The left end of a pool robot's front brush hangs from the chassis roof on this part. With the datum on the floor below the rear axle (x forward, y left, z up), the brush axis lies at x 368, z 37.8. Its plain bush is 18 mm outside and 6 mm long, with a 22 mm flange whose inner face is at y 158 and a 2.8 mm key rib; a chassis cheek, at y 159.1 beside the 1 mm thick flange, keeps it in. The roof is flat at z 81. It has holes for 4.2 mm screws at (355.5, 146) and (380.5, 127), a 4.1 mm hole at (357, 127) and a slot of the same width at (379, 146). The brush tube's end is at y 118. The brush turns at 110 rpm with up to 0.5 N m at 39 mm radius, shared by two ends, in chlorinated water. Yearly need: 30,000.

The fins can drag with 0.5 / 0.039 = 13 N, so this end carries about 6 N at 43 mm below the roof. That is 280 N mm on a web 3.8 mm thick and 26 mm wide or more, under 1 MPa. Strength is easy; the axis must be in the right place.

So two 4 mm pegs stand on the flange and fit the roof's hole and slot. The screws only clamp, through 4.8 mm holes whose play would otherwise move the brush. Pegs and screws sit at opposite corners of a flange 3 mm thick.

The web drops to a boss of 23.4 mm round the bush. Its seat has a groove for the key rib and opens outward, so the bush slides in from the side and the cheek then traps it. ASA is stiff enough and stands chlorinated water. A mould with one slide for the boss and seat forms the piece.

CAD program (CadQuery, mm):

```python
"""Left bracket."""

import math
import cadquery as cq

WHEELBASE = 341
LARGE_R = 70
MODULE = 2
PINION_TEETH = 12
RING_TEETH = 54
MESH = MODULE * (RING_TEETH - PINION_TEETH) / 2
BRUSH_ANGLE = -50
BRUSH_X, BRUSH_Z = WHEELBASE + MESH * math.cos(math.radians(BRUSH_ANGLE)), LARGE_R + MESH * math.sin(math.radians(BRUSH_ANGLE))
FRONT_HALF = 120
FRONT_TUNNEL = [(324, -20), (327, 55, 10), (349, 81, 5), (420, 81)]
BRACKET_SCREWS, BRACKET_PEGS, PEG, BRACKET_Y = [(355.5, 146), (380.5, 127)], [(357, 127), (379, 146)], 4, 152
BUSH = 18
FAR = 600


def tan(degrees):
    return math.tan(math.radians(degrees))


def turned(profile):
    """A profile of (radius, y) revolved about the brush's axis."""
    return (
        cq.Workplane("XY", origin=(BRUSH_X, 0, BRUSH_Z))
        .polyline(profile)
        .close()
        .revolve(360, (0, 0, 0), (0, 1, 0))
    )


def bush_seat(outside, length, y):
    seat = turned([(0, y), (outside / 2 + 0.13, y), (outside / 2 + 0.02, y - length), (0, y - length)])
    key = outside / 2 + 4
    return seat.union(cq.Workplane("XY", origin=(BRUSH_X, y - 1.5, BRUSH_Z + key / 2)).box(3, 3, key))


top = FRONT_TUNNEL[-1][1]

# the upright plate, thinner toward its lower end
draw = (top - 20) * tan(0.55)
thickness = (
    cq.Workplane("YZ")
    .polyline([
        (BRACKET_Y - 0.4, top),
        (BRACKET_Y + 3.4, top),
        (BRACKET_Y + 3.4 - draw, 20),
        (BRACKET_Y - 0.4 + draw, 20),
    ])
    .close()
    .extrude(FAR)
)
bracket = (
    cq.Workplane("XZ")
    .polyline([
        (BRUSH_X - 13, BRUSH_Z - 13),
        (BRUSH_X + 13, BRUSH_Z - 13),
        (BRUSH_X + 16, top),
        (BRUSH_X - 16, top),
    ])
    .close()
    .extrude(-FAR)
    .edges("|Y").edges("<Z")
    .fillet(12)
    .intersect(thickness)
)

# the boss round the bush
boss_r = (BUSH + 5.4) / 2
bracket = bracket.union(turned([
    (0, BRACKET_Y + 1),
    (boss_r, BRACKET_Y + 1),
    (boss_r - 5 * tan(0.6), BRACKET_Y + 6),
    (0, BRACKET_Y + 6),
]))

# the flange under the tunnel's roof
flange = cq.Workplane("XY", origin=(BRUSH_X - 16.5, FRONT_HALF + 2, top - 3)).box(
    33.5, BRACKET_Y + 3.4 - FRONT_HALF - 2, 3, centered=False
)
bracket = bracket.union(flange)

# they set the place of the brush's axis
pegs = (
    cq.Workplane("XY", origin=(0, 0, top))
    .pushPoints(BRACKET_PEGS)
    .circle(PEG / 2)
    .extrude(3)
    .faces(">Z")
    .edges()
    .chamfer(0.6)
)
bracket = bracket.union(pegs)

bracket = bracket.cut(bush_seat(BUSH, 8, BRACKET_Y + 6))

screw_holes = (
    cq.Workplane("XY", origin=(0, 0, top - 5))
    .pushPoints(BRACKET_SCREWS)
    .circle((4.2 + 0.6) / 2)
    .extrude(6)
)
bracket = bracket.cut(screw_holes)

result = bracket
```
